In an indexing table one piece must make two lock bolts, a pinion and two valve rods rise and fall together by 6 mm, and show a proximity switch when they are up. From the table's axis the bolts stand at (0, −55) and (0, 51) with 8 mm tails 8 mm long, the rods at (±8.5, 69) with 4 mm tails 7.5 mm long, and the pinion on the axis with a 40 mm hub 10 mm long, all with shoulders at one level, the datum. The piece moves in a channel 30 x 148 mm with 8.5 mm corners and a 52 mm round well, with 12.3 mm free below the datum in the lower position (10.5 within 40 mm of the axis); in the upper position it lies beside racks of 19.8 mm radius centred 40 mm out and 12 mm up, and the M8 switch looks in from the −y end, 7.5 mm below the datum. Each bolt pushes with up to 302 N (at 8 bar), even if the pinion sticks; 600 a year.

The worst case is a stuck pinion with both bolts pushing. The yoke then bends across the pinion's hole, where only two arms 4.75 mm wide are left: 302 N on a lever of about 41 mm gives some 360 MPa at 5 mm thickness with the upper edges bevelled. Mild steel would bend, so I mill it from 42CrMo4. At 5 mm the tails still stand out far enough below for clips.

The outline keeps 1 mm from the channel and swells to 50 mm round the pinion, with 5 mm fillets in the corners, where 0.5 mm is left to the edges between channel and well. At the datum level the racks reach in to 24.3 mm from the axis, so the swelling's upper edges are bevelled 1.5 mm.

All holes are 0.5 mm wider than their tails, so the yoke lifts the pieces without forcing them sideways.

At the −y end a toe stands 6.5 to 11 mm below the datum, in front of the switch. Moved down 6 mm, its top is 1 mm below the switch's edge, and the leg behind it is 7 mm further away.

The part in build123d (millimetres):

```python
"""Yoke. Top face at z = 0. Carries the pinion and the valve rods with the bolts; its toe is the lock sensor's target."""

from build123d import *

CHANNEL_L = 148
CHANNEL_W = 30
CHANNEL_R = 8.5
FRONT_LOCK_R = 55
REAR_LOCK_R = 51
BOLTS = [(0, -FRONT_LOCK_R), (0, REAR_LOCK_R)]
TAIL_D = 8
YOKE_TOP = 21
YOKE_T = 5
YOKE_GAP = 1
YOKE_D = 50
YOKE_FILLET = 5
YOKE_BEVEL = 1.5
YOKE_PLAY = 0.5
FLAG_LOW, FLAG_HIGH, FLAG_L, FLAG_LEG = 10, 14.5, 7, 4  # the yoke's toe stands in front of the lock sensor only when locked
HUB_D = 40
ROD_X = 8.5
ROD_Y = 69
ROD_TAIL_D = 4
RODS = [(ROD_X, ROD_Y), (-ROD_X, ROD_Y)]


def channel_outline(grow=0):
    with BuildSketch() as outline:
        RectangleRounded(CHANNEL_W + 2 * grow, CHANNEL_L + 2 * grow, CHANNEL_R + grow)
    return outline.sketch


YOKE_H, FLAG_DROP, YOKE_TIP_Y = YOKE_TOP - FLAG_LOW, YOKE_TOP - FLAG_HIGH, YOKE_GAP + FLAG_L - CHANNEL_L / 2


def yoke_outline():
    with BuildSketch() as outline:
        add(channel_outline(-YOKE_GAP))
        Circle(YOKE_D / 2)
        fillet(outline.vertices().filter_by_position(Axis.Y, -YOKE_D / 2, YOKE_D / 2), YOKE_FILLET)
    return outline.sketch


with BuildPart() as yoke:
    extrude(yoke_outline(), YOKE_H, dir=(0, 0, -1))
    with BuildSketch(Plane.YZ):
        with Locations((YOKE_TIP_Y, -FLAG_DROP)):
            Rectangle(FLAG_L, FLAG_DROP, align=(Align.MAX, Align.MIN))
        with Locations((YOKE_TIP_Y + FLAG_LEG, -YOKE_T)):
            Rectangle(CHANNEL_L, YOKE_H, align=(Align.MIN, Align.MAX))
    extrude(amount=YOKE_D, both=True, mode=Mode.SUBTRACT)
    with BuildSketch(Plane.XZ):  # bevels that clear the racks
        with Locations((-YOKE_D / 2, 0), (YOKE_D / 2, 0)):
            RegularPolygon(YOKE_BEVEL, 4)
    extrude(amount=YOKE_D, both=True, mode=Mode.SUBTRACT)
    for places, size in ([(0, 0)], HUB_D), (BOLTS, TAIL_D), (RODS, ROD_TAIL_D):
        with Locations(places):
            Hole((size + YOKE_PLAY) / 2)

result = yoke.part
```
